Design the stiffener that runs round the inside of a vehicle cabinet's thin steel wall, just below its deck, and ties the wall to the frame. From the cabinet's centre, with x forward, the wall's outside has corners at (477, ±180) with radius 400 mm, and at (392, ±310), (-412, ±310) and (-480, ±190) with radius 50 mm; the wall is 1.5 mm thick. Three of the frame's cross bars may hold it; they end at y = ±235, with their rear faces at x = -430, -36.5 and 374.5. All three have metal between 577 and 597 mm above the floor. A person leaning on the wall between two bars pushes inward with 300 N. It becomes one permanent assembly with wall and frame, coated afterwards, and stays indoors. The yearly need is 150 cabinets, each with a left and a right half.

The push is inward, so the metal should be deep in that direction. A flat strip 18 mm deep and 3 mm thick, lying level against the wall, gives 3 x 18² / 6 = 162 mm³. Between ties 411 mm apart, 300 N makes 30.8 N m and 190 MPa, below the 235 MPa yield of S235 even with the wall's help ignored. At 12 mm deep it would yield.

Laser cutting gives the whole curve with no bending. The outline stays 0.2 mm inside the wall, so the shell can be drawn against it for welding. Three tabs, 20 mm wide, reach inward and lap 25 mm along the bars' rear faces, where they are welded. The rim is split on the centre line with a 0.2 mm gap. The flat half can be turned over, so one piece serves both sides.

The part in build123d (millimetres):

```python
"""Shell rim. One half; the other is the same piece turned over. Each tab lies against the rear face of a bar or bearer of the frame. x and y are the cabinet's; z = 0 is the middle of the thickness, 592.5 mm above the floor."""

from types import SimpleNamespace as Sizes
from build123d import *

HALF_LENGTH, HALF_WIDTH, FRONT = 480, 310, 477
PANEL_END = [(-412, HALF_WIDTH, 50), (-HALF_LENGTH, 190, 50), (-HALF_LENGTH, -190, 50), (-412, -HALF_WIDTH, 50)]
CABINET_OUTLINE = [(FRONT, 180, 400), (392, HALF_WIDTH, 50), *PANEL_END, (392, -HALF_WIDTH, 50), (FRONT, -180, 400)]
DECK_TOP = 622
SHELL = 1.5
DECK = 5
FIT_GAP = 0.2
DECK_UNDER = DECK_TOP - DECK
TUBE = 40
FRAME = Sizes(y=215, posts=(-290, -95, 286), start=-430, end=411, bars=(-410, -250), bar=20, bolts=(-161, -40, 80, 170))
FRAME.rail_top = DECK_UNDER - TUBE
FRAME.half = FRAME.y + TUBE / 2
RIM = Sizes(width=18, t=3, z=591, tab=20, lap=25)  # lies level inside the shell, round its top; z is its underside above the floor; three tabs a side tie it to the frame
LOCATOR = Sizes(x=(-18, 396), y=300, wall=11, leg=42, radius=28, height=18, bar=66, back=4, stub=38, screws=24, lead=4, lead_angle=30)
Z = Vector(0, 0, 1)
CUT = Mode.SUBTRACT


def outline(corners, plane=Plane.XY, inset=0):
    """A closed sketch through corners (u, v) or (u, v, size): a positive size rounds the corner, a negative one chamfers it."""
    with BuildSketch() as sketch:
        points = [c[:2] for c in corners]
        area = sum(a[0] * b[1] - b[0] * a[1] for a, b in zip(points, points[1:] + points[:1]))
        Polygon(*(points if area > 0 else points[::-1]), align=None)
        for u, v, size in (c for c in corners if len(c) > 2 and c[2]):
            corner = sketch.vertices().sort_by_distance((u, v, 0))[0]
            fillet(corner, size) if size > 0 else chamfer(corner, -size)
        if inset:
            offset(amount=-inset, kind=Kind.INTERSECTION)
    return plane.location * sketch.sketch


def rectangle(us, vs, radius=0, plane=Plane.XY):
    return outline([(us[0], vs[0], radius), (us[1], vs[0], radius), (us[1], vs[1], radius), (us[0], vs[1], radius)], plane)


def plate(sketch, z0, z1):
    return extrude(Pos(0, 0, z0) * sketch, z1 - z0, dir=Z)


MIDDLE_SCREW_X = (LOCATOR.wall - LOCATOR.lead - LOCATOR.back) / 2
DECK_BEARERS = (LOCATOR.x[0] + MIDDLE_SCREW_X, LOCATOR.x[1] - MIDDLE_SCREW_X)

inset = SHELL + FIT_GAP
with BuildPart() as piece:
    with BuildSketch() as opening:
        add(outline(CABINET_OUTLINE, inset=inset + RIM.width))
        for x in (FRAME.bars[0], *DECK_BEARERS):
            add(rectangle((x - TUBE / 2 - RIM.tab, x - TUBE / 2), (FRAME.half - RIM.lap, HALF_WIDTH), 2), mode=CUT)
    plate(outline(CABINET_OUTLINE, inset=inset), -RIM.t / 2, RIM.t / 2)
    extrude(opening.sketch, RIM.t, both=True, mode=CUT)
    split(bisect_by=Plane.XZ.offset(-FIT_GAP / 2), keep=Keep.BOTTOM)

result = piece.part
```
